This part holds the bearings of the ball screw in a motion platform's leg, between the belt housing's lid and the barrel. The screw runs in two 30204 taper roller bearings, 47 mm outside and 15.25 mm wide, set back to back, with a ring nut 32 mm across and 9.6 mm high behind the lower one. Thrust is up to 10.2 kN both ways. The lid below has a locating bore of 54 mm, 3.5 mm deep. The barrel above is 66 mm square with a 50 mm bore and M8 threads on a 46.5 mm square; long screws come up from the lid to reach them. A cover with a flange 53.94 mm across and 2 mm thick lies between bearings and barrel. A gearbox slides on the lid, its axis 112 mm to one side and its neck 66 mm across, up to 29 mm high. It must be pushed away with 640 N to tension the belt. Quantity: 180 a year.

Thrust both ways should end on one shoulder between the bearings' outer rings. It is 7.5 mm thick with a 41 mm bore, and at 10.2 kN it shears with 10,200 / (π x 47 x 7.5) = 9 MPa. That is easy for 6061-T6, so the block is milled and bored from solid aluminium, 67 mm square and 50 mm long.

The lower seat is 26.5 mm deep and takes a bearing and the ring nut, 24.85 mm in all. The upper one takes a bearing under a 54 mm recess for the cover's flange. Both seats are 46.97 mm, for a press fit. A spigot of 53.94 mm, 3 mm high, centres the block on the lid.

Four 9 mm holes let the long screws clamp lid, block and barrel together. An M5 thread in the side, 12 mm up, takes a jack bolt that pushes on the gearbox's neck.

The part in CadQuery (millimetres):

```python
"""Rear block."""

import cadquery as cq

LEAD_IN = 0.5
SPIGOT_H = 3
SPIGOT_PLAY = 0.06
JACK_Z = 12
REAR, REAR_H, REAR_SPIGOT = 67, 50, 54
TIE_SQUARE = 46.5
TAPER_OD = 47
CUP_SEAT = TAPER_OD - 0.03  # P7 for aluminium
SHOULDER_FROM, SHOULDER_TO, SHOULDER_D = 23.5, 31, 41  # between the cups
COVER_FLANGE = 2
METRIC = {4: (0.7, 3.3, 4.5, 8, 4.5), 5: (0.8, 4.2, 5.5, 10, 5.5), 6: (1, 5, 6.6, 11, 6.5), 8: (1.25, 6.8, 9, 14, 8.5), 10: (1.5, 8.5, 11, 18, 10.5), 16: (2, 14, 17.5, 26, 16.5)}

# Cup seats, shoulder and cover recess, with chamfered mouths
bore = (
    cq.Workplane("XZ")
    .polyline([
        (0, -SPIGOT_H),
        (CUP_SEAT / 2 + LEAD_IN, -SPIGOT_H),
        (CUP_SEAT / 2, -SPIGOT_H + LEAD_IN),
        (CUP_SEAT / 2, SHOULDER_FROM),
        (SHOULDER_D / 2, SHOULDER_FROM),
        (SHOULDER_D / 2, SHOULDER_TO),
        (CUP_SEAT / 2, SHOULDER_TO),
        (CUP_SEAT / 2, REAR_H - COVER_FLANGE - LEAD_IN),
        (CUP_SEAT / 2 + LEAD_IN, REAR_H - COVER_FLANGE),
        (REAR_SPIGOT / 2, REAR_H - COVER_FLANGE),
        (REAR_SPIGOT / 2, REAR_H),
        (0, REAR_H),
    ])
    .close()
    .revolve(360, (0, 0, 0), (0, 1, 0))
)

block = (
    cq.Workplane("XY")
    .box(REAR, REAR, REAR_H, centered=(True, True, False))
    .faces("<Z").workplane(origin=(0, 0, 0))
    .circle((REAR_SPIGOT - SPIGOT_PLAY) / 2).extrude(SPIGOT_H)
    .faces("<Z").edges().chamfer(LEAD_IN)
    .cut(bore)
    .faces(">Z").workplane(origin=(0, 0, 0))
    .rect(TIE_SQUARE, TIE_SQUARE, forConstruction=True).vertices()
    .hole(METRIC[8][2])
    .faces(">X").workplane(origin=(0, 0, JACK_Z))
    .hole(5, REAR / 2)
)

result = block
```
